Inside a tubular underwater housing with a 106 mm bore, the rear end of a 9.7 kg radiation detector, a cylinder 88 mm across, must float clear of the wall on six equal cushions, 60 degrees apart. They are stuck to the detector and slide with it about 0.7 m down the bore into place. When the vehicle is knocked sideways at 1 m/s, this ring of cushions takes about 450 N and must stop the detector within the 6 mm that separate it from three metal strips; these cover 20 degrees of the wall each, centred midway between neighbouring cushions. The space is dry, up to 50 °C, and 30 are needed a year.

The gap is 9 mm, so a 10 mm cushion is squeezed by 1 mm and holds the detector without rattle. Closed-cell EVA foam of 150 kg/m³ gives about 0.25 MPa at 25% squeeze and 0.5 MPa at 50%, a firm and steady stop. It comes as self-adhesive sheet and is cut to size. Bare foam would grip the bore on the way in and could peel off, so the outer face of each cushion has a skin of adhesive PTFE tape, 0.1 mm thick, which hardly adds to the squeeze. The tape goes on once the cushion is stuck round the detector, and is turned down over the end that enters first, so that its edge can't catch.

Each strip covers 24 degrees, 18.4 mm at the detector, and is 30 mm long: 553 mm². After 4 mm of travel the strip in line with the knock is at 50% and gives about 280 N. Its two neighbours, at 30%, add about 165 N between them. That is close to the 450 N, with 2 mm left before metal; a knock test must confirm it.

The 24 degrees also leave 8 degrees to the nearest metal strip, about 7 mm at the wall, so the foam can bulge without catching on it.

CAD program (FreeCAD, mm):

```python
"""Shield strip."""

import FreeCAD as App
import Part
from FreeCAD import Vector

SHIELD_D = 88
FOAM_D = 108
FOAM_ARC = 24
SHIELD_FOAM_T = (FOAM_D - SHIELD_D) / 2  # the foam alone: the outer face also gets a skin of 0.1 mm PTFE tape
SHIELD_FOAM_L = 30


def half_section(corners):
    """The face that is revolved about Z."""
    points = [Vector(r, 0, z) for r, z in corners]
    return Part.Face(Part.makePolygon(points + points[:1]))


def ring_section(bore, outside, z0, z1):
    return half_section([(bore / 2, z0), (outside / 2, z0), (outside / 2, z1), (bore / 2, z1)])


bore = SHIELD_D
wall = SHIELD_FOAM_T
arc = FOAM_ARC
length = SHIELD_FOAM_L

section = ring_section(bore, bore + 2 * wall, 0, length)
section.rotate(Vector(0, 0, 0), Vector(0, 0, 1), -arc / 2)
strip = section.revolve(Vector(0, 0, 0), Vector(0, 0, 1), arc)

result = strip
Part.show(result)
```
